- Carries a gearbox, 28 N m output, 25 cm³ oil. 120 yearly; keep it light.
- Datum: x from motor face, y centre line, z underside.
- Machine: M6 at x 7, 74, 115, y ±26; 5 mm dowels at x 6, 120.
- Other fixings: both sides, x 14 and 121, M4 at z 7.5 and 33.5, 5 mm dowel at z 20.5; far end, y ±26, M4 at z 13 and 39, 4 mm dowel at z 26.
- Upright shafts: x 61, bearing 22 x 7 from z 4; x 94, bearing 30 x 7 from z 8, seal 26 x 6 below. Shims 0.5 under bearings.
- Gears: x 61, 43.3 across, from z 17; x 94, 56.2 across, from z 24. Spur mesh sets backlash.
- Input, z 25: motor pilot 30, two M4 on 46 circle at 45°; carrier M28 x 1, x 13 to 19; bearing 26 x 12 from x 23, shim behind.
- Cover: joint z 44, from x 29.5; M4 at (37, ±26), (74, ±26), (120, ±19); 4 mm dowels at (48, -26), (64, 27).
- Top, z 51: bracket M5 at (6, ±14); key access at (8, 8.3).
- Front: oil plug M10 x 1.

At 120 a year a casting would still need nearly every face machined, so the housing is milled from 6061-T6 block, which also keeps it light.

The two upright bearing seats are bored in one set-up, because their 33 mm spacing sets the spur gears' backlash. The gear rooms follow the gears: 57.2 mm across leaves 0.5 mm round the output gear, and 45.6 mm leaves 1.1 mm round the bevel wheel. The larger room leaves side walls of 2.4 mm.

The joint lies at z 44, but the first 29 mm of the block stays 51 mm high. The upper motor screw's hole reaches z 43.3, and a joint at 44 would leave only 0.7 mm above it.

The same motor hole limits the bracket's hole at (6, 14): with 8.2 mm of thread it would be drilled to z 41.4 and break 1.8 mm into the motor hole. Both bracket holes therefore have 5.5 mm of thread and are drilled 6.9 mm deep, which leaves 0.5 mm between the holes even at the drill's point. The bracket's designer is asked for M5 x 10 screws, which reach 5 mm into the housing through the bracket's 5 mm foot; M5 x 12 would need 7 mm and run out of thread before they clamp.

On the input side the M28 thread is tapped to x 21.5, short of the bearing's seat at x 23, so the tap never touches the seat. A sump beside the bevel room lets oil in from the plug.

The part in build123d (millimetres):

```python
"""Housing."""

import math
from build123d import *

PITCH = {3: 0.5, 4: 0.7, 5: 0.8, 6: 1, 14: 2}  # metric coarse threads
BEARINGS = {"688": (8, 16, 5), "698": (8, 19, 6), "608": (8, 22, 7), "3000": (10, 26, 12), "6903": (17, 30, 7), "6804": (20, 32, 7), "61812": (60, 78, 10)}
LEAD = 0.5  # lead-in of seats and shaft ends
MOUTH = 0.3  # chamfer of small holes
DOWEL_D = 4
DOWEL_IN = 6
REAM_STOCK, REAM_RUN = 0.2, 0.6  # the drill before a reamer: how much smaller, how much deeper
TAP_ROOM = 1.5  # pitches between a tap's tip and the floor of its bore
SHIM_T = 0.5  # nominal: each shim is picked to measure
LENGTH, WIDTH, HEIGHT = 125, 62, 51  # gearbox block with its cover
SPINDLE_X, CAP_X, MOTOR_Z = 94, 61, 25
JOINT_Z = 44
STEP_X = 29
EDGE_Y = 26  # rows of holes along both sides
FOOT_X, MIDDLE_X = (7, 115), 74  # M6 from below; the outer ones run through
FOOT_DOWELS = [(6, 0), (120, 0)]
NOTCH_W = 10
FOOT_NOTCH_Z = 45.5
SIDE_SCREWS = [(x, s * EDGE_Y) for x in (37, MIDDLE_X) for s in (-1, 1)]
END_SCREWS = [(120, s * 19) for s in (-1, 1)]
COVER_SCREWS = SIDE_SCREWS + END_SCREWS
COVER_DOWELS = [(48, -EDGE_Y), (64, EDGE_Y + 1)]
SIDE_X, SIDE_Z, END_Z, COLUMN_PITCH = (14, 121), 20.5, 26, 13  # columns of M4, dowel, M4
FOOT_TAP, SIDE_TAP, END_TAP, COVER_TAP, BRACKET_TAP, MOTOR_TAP = (6, 10), (4, 6), (4, 5), (4, 9), (5, 5.5), (4, 8.5)  # size, depth; the bracket's holes end above the upper motor screw's
FOOT_REAM, SIDE_REAM, END_REAM = (5, 5), (5, 6), (4, 5)
PLUG_X, PLUG_Z, PLUG_SEAT_D, PLUG_SEAT_DEPTH = 41, 15.5, 16, 5.5
PLUG_D = 10
PLUG_PITCH = 1
PORT_THREAD_L, PORT_L = 15, 17  # from the side face
GEAR_ROOM_D, GEAR_ROOM_Z = 57.2, 23
WHEEL_ROOM_D, SPINDLE_WELL_D, WELL_Z, HUB_WELL_D = 45.6, 33, 15, 24
SUMP_AT, SUMP_D, SUMP_Z = (45, -13), 14, 10.5  # behind the plug
RELIEF_D, RELIEF_DEPTH = 16, 1  # under the intermediate shaft's bearing
MOTOR_PILOT_D = 30
MOTOR_CIRCLE = 46
MOTOR_HOLE = MOTOR_CIRCLE / 2 * math.cos(math.radians(45))
MOTOR_SCREWS = [(s * MOTOR_HOLE, s * MOTOR_HOLE) for s in (1, -1)]
SLEEVE_X = 4
COLLAR_W = 8
COLLAR_SCREW_R = 8.3
ACCESS_AT, ACCESS_D = (SLEEVE_X + COLLAR_W / 2, COLLAR_SCREW_R), 4  # the key's way to the collar's screw, shut by the bracket's foot
CARRIER_D = 28
CARRIER_PITCH = 1
CARRIER_X = 13
INPUT_BEARING_X = 23
INPUT_WINDOW_D = 21
INPUT_WINDOW_END = 42
CARRIER_TAP_END = INPUT_BEARING_X - TAP_ROOM * CARRIER_PITCH
WHEEL_Z = 11
LOWER_SEAL, LOWER_SEAL_Z, LOWER_LIP_D = (17, 26, 6), 0.3, 22
BRACKET_SCREWS = [(6, s * 14) for s in (-1, 1)]
UP = (Align.CENTER, Align.CENTER, Align.MIN)
DOWN = (Align.CENTER, Align.CENTER, Align.MAX)
CUT = Mode.SUBTRACT


def drill_depth(size, depth):
    return depth + 1.7 * PITCH[size]


def tapped(size, depth):
    """Blind tapped holes at the current places."""
    CounterSinkHole(size / 2, size / 2 + MOUTH, depth, 90)
    Cylinder((size - PITCH[size]) / 2, drill_depth(size, depth), align=DOWN, mode=CUT)


def reamed(size, depth):
    """Blind dowel holes at the current places, with the drill's run beyond the reamer."""
    CounterSinkHole(size / 2, size / 2 + MOUTH, depth, 90)
    Cylinder((size - REAM_STOCK) / 2, depth + REAM_RUN, align=DOWN, mode=CUT)


def seat(diameter, depth, lead=LEAD):
    """A bore with a lead-in, down from the current places."""
    Cylinder(diameter / 2, depth, align=DOWN, mode=CUT)
    Cone(diameter / 2, diameter / 2 + lead, lead, align=DOWN, mode=CUT)


def notches(places, z, way=None, width=NOTCH_W):
    """Round-ended notches, open toward the nearer side or the way given."""
    with BuildSketch(Plane.XY.offset(z), mode=Mode.PRIVATE) as outline:
        for x, y in places:
            with Locations(Location((x, y), math.copysign(90, y) if way is None else way)):
                Circle(width / 2)
                Rectangle(width, width, align=(Align.MIN, Align.CENTER))
    return outline.sketch


def along_x(x, y, z, turn=0):
    """A place whose z runs along the block."""
    return Plane((x, y, z), x_dir=(0, 1, 0), z_dir=(1, 0, 0)).location * Rot(0, 0, turn)


def facing(x, y, z, way):
    return Plane((x, y, z), z_dir=way).location


with BuildPart() as housing:
    Box(LENGTH, WIDTH, HEIGHT, align=(Align.MIN, Align.CENTER, Align.MIN))
    with Locations((STEP_X, 0, JOINT_Z)):
        Box(LENGTH, WIDTH, HEIGHT, align=(Align.MIN, Align.CENTER, Align.MIN), mode=CUT)
    extrude(notches([(FOOT_X[0], s * EDGE_Y) for s in (-1, 1)], FOOT_NOTCH_Z), HEIGHT, mode=CUT)

    # gear rooms, wells and sump
    for at, diameter, floor in (((SPINDLE_X, 0), GEAR_ROOM_D, GEAR_ROOM_Z), ((SPINDLE_X, 0), SPINDLE_WELL_D, WELL_Z),
                                ((CAP_X, 0), WHEEL_ROOM_D, WELL_Z), ((CAP_X, 0), HUB_WELL_D, WHEEL_Z), (SUMP_AT, SUMP_D, SUMP_Z)):
        with Locations((*at, floor)):
            Cylinder(diameter / 2, HEIGHT, align=UP, mode=CUT)
    with Locations((CAP_X, 0, WHEEL_Z)):
        seat(BEARINGS["608"][1], BEARINGS["608"][2] + SHIM_T)
        Cylinder(RELIEF_D / 2, BEARINGS["608"][2] + SHIM_T + RELIEF_DEPTH, align=DOWN, mode=CUT)
    with Locations((SPINDLE_X, 0, WELL_Z)):
        seat(BEARINGS["6903"][1], BEARINGS["6903"][2] + SHIM_T)

    # top
    with Locations(*[(x, y, JOINT_Z) for x, y in COVER_SCREWS]):
        tapped(*COVER_TAP)
    with Locations(*[(x, y, JOINT_Z) for x, y in COVER_DOWELS]):
        reamed(DOWEL_D, DOWEL_IN)
    with Locations(*[(x, y, HEIGHT) for x, y in BRACKET_SCREWS]):
        tapped(*BRACKET_TAP)
    with Locations((*ACCESS_AT, HEIGHT)):
        seat(ACCESS_D, HEIGHT - MOTOR_Z, MOUTH)
    with Locations(*[(x, s * EDGE_Y, z) for x, z in zip(FOOT_X, (FOOT_NOTCH_Z, JOINT_Z)) for s in (-1, 1)]):
        seat(FOOT_TAP[0] - PITCH[FOOT_TAP[0]], HEIGHT, MOUTH)

    # underside
    with Locations(facing(SPINDLE_X, 0, 0, (0, 0, -1))):
        seat(LOWER_SEAL[1], LOWER_SEAL_Z + LOWER_SEAL[2])
        Cylinder(LOWER_LIP_D / 2, WELL_Z, align=DOWN, mode=CUT)
    with Locations(*[facing(x, s * EDGE_Y, 0, (0, 0, -1)) for x in (*FOOT_X, MIDDLE_X) for s in (-1, 1)]):
        tapped(*FOOT_TAP)
    with Locations(*[facing(x, y, 0, (0, 0, -1)) for x, y in FOOT_DOWELS]):
        reamed(*FOOT_REAM)

    # columns of fixing holes in the sides and the far end
    for s in (-1, 1):
        with Locations(*[facing(x, s * WIDTH / 2, SIDE_Z + k * COLUMN_PITCH, (0, s, 0)) for x in SIDE_X for k in (-1, 1)]):
            tapped(*SIDE_TAP)
        with Locations(*[facing(x, s * WIDTH / 2, SIDE_Z, (0, s, 0)) for x in SIDE_X]):
            reamed(*SIDE_REAM)
        with Locations(*[along_x(LENGTH, s * EDGE_Y, END_Z + k * COLUMN_PITCH) for k in (-1, 1)]):
            tapped(*END_TAP)
        with Locations(along_x(LENGTH, s * EDGE_Y, END_Z)):
            reamed(*END_REAM)
    with Locations(facing(PLUG_X, -WIDTH / 2, PLUG_Z, (0, -1, 0))):
        seat(PLUG_SEAT_D, PLUG_SEAT_DEPTH, MOUTH)
        Cylinder(PLUG_D / 2, PORT_THREAD_L, align=DOWN, mode=CUT)
        Cylinder((PLUG_D - PLUG_PITCH) / 2, PORT_L, align=DOWN, mode=CUT)

    # motor end: the motor's pilot, the seal carrier's thread and the input bearing's seat
    with Locations(facing(0, 0, MOTOR_Z, (-1, 0, 0))):
        seat(MOTOR_PILOT_D, CARRIER_X)
        Cylinder((CARRIER_D - CARRIER_PITCH) / 2, INPUT_BEARING_X, align=DOWN, mode=CUT)
        Cylinder(INPUT_WINDOW_D / 2, INPUT_WINDOW_END, align=DOWN, mode=CUT)
    with Locations(facing(CARRIER_X, 0, MOTOR_Z, (-1, 0, 0))):
        seat(CARRIER_D, CARRIER_TAP_END - CARRIER_X, MOUTH)
    with Locations(facing(INPUT_BEARING_X, 0, MOTOR_Z, (-1, 0, 0))):
        seat(BEARINGS["3000"][1], BEARINGS["3000"][2] + SHIM_T, MOUTH)
    with Locations(*[facing(0, y, MOTOR_Z + z, (-1, 0, 0)) for y, z in MOTOR_SCREWS]):
        tapped(*MOTOR_TAP)

result = housing.part
```
